A 97 g payload is pushed out of its bay by a coil spring. Design the piece between them; we build two a year.

Datum: centre of the payload's rear face, x across, y up, z the way out.

- The payload is 49.5 mm wide and 15.5 mm high. A keying hole, 3.4 mm across and 4 mm deep, is at (−19, −4.25); the payload must fit one way only. Two switch buttons on its rear, near mid-height, need a flat face.
- The aluminium bay is 54.5 mm wide up to z = 23, where shoulders narrow it to 50.5 mm. Floor and roof are at y = −7.85 and 8.15.
- The spring, 26 mm free, 0.093 N/mm and 6.6 mm inside, stands at z = −11 round a 6 mm pin that ends at z = −6. We want about 1.6 N at rest and at least 10 mm of push. The piece stays in the bay.
- A switch behind, at (−20.2, −2.2), has its free button at z = 0. It changes after 0.8 mm and bottoms at 3 mm.
- At launch the payload presses back with 40 N.

A plate with two forward arms does all the jobs. The plate is 2 mm thick: it holds the rear switch pressed 2 mm, past its change and short of its stop, and leaves the spring 9 mm long, so 17 × 0.093 = 1.6 N.

The arms are 12 mm long and 2 mm thick. They guide the piece with 0.2 mm of play each side and meet the shoulders after 11 mm. The payload lies between them with 0.3 mm each side.

A 6.2 mm spigot centres the spring and ends 0.1 mm from the pin. At launch it bottoms there, so the 40 N goes into the pin's chamfered end, 5 mm across, at 40 / 19.6 = 2 MPa and doesn't crush the spring. A 3 mm peg enters the keying hole.

Acetal slides on aluminium without grease. It is milled in two set-ups.

The part in CadQuery (millimetres):

```python
"""Pusher. Its face lies on z = 0; the arms guide it and halt at the bay's shoulders"""

import cadquery as cq

SEAM = 0.1
LEAD_IN = 0.3
FEMTO_W = 49.5
FEMTO_L = 83.5
FEMTO_H = 15.5
BAY_PLAY = 0.5
CHANNEL = FEMTO_W / 2 + BAY_PLAY
ARM_T = 2
ARM_L = 12
PUSHER_WEB = 2
PUSHER_PLAY = 0.2
BAY_REAR = -47
FEMTO_FRONT = 50.5
FEMTO_REAR = FEMTO_FRONT - FEMTO_L
SPRING_PIN_L = 8
SPIGOT_D = 6.2
SPIGOT_L = FEMTO_REAR - PUSHER_WEB - BAY_REAR - SPRING_PIN_L - SEAM
KEY_AT = (19, 3.5)
KEY_D = 3
KEY_L = 3
PUSHER_X = CHANNEL + ARM_T - PUSHER_PLAY
PUSHER_KEY = (-KEY_AT[0], KEY_AT[1] - FEMTO_H / 2)

pusher = (
    cq.Workplane("XY", origin=(0, 0, -PUSHER_WEB))
    .box(2 * PUSHER_X, FEMTO_H, PUSHER_WEB + ARM_L, centered=(True, True, False))
    .edges("|Z")
    .fillet(0.4)
    .faces("<Z")
    .workplane()
    .circle(SPIGOT_D / 2)
    .extrude(SPIGOT_L)
    .faces("<Z")
    .edges()
    .chamfer(LEAD_IN)
)
bay = cq.Workplane("XY").box(2 * (PUSHER_X - ARM_T), FEMTO_H, ARM_L, centered=(True, True, False))
key = (
    cq.Workplane("XY")
    .center(*PUSHER_KEY)
    .circle(KEY_D / 2)
    .extrude(KEY_L)
    .faces(">Z")
    .edges()
    .chamfer(LEAD_IN)
)

result = pusher.cut(bay).union(key)
```
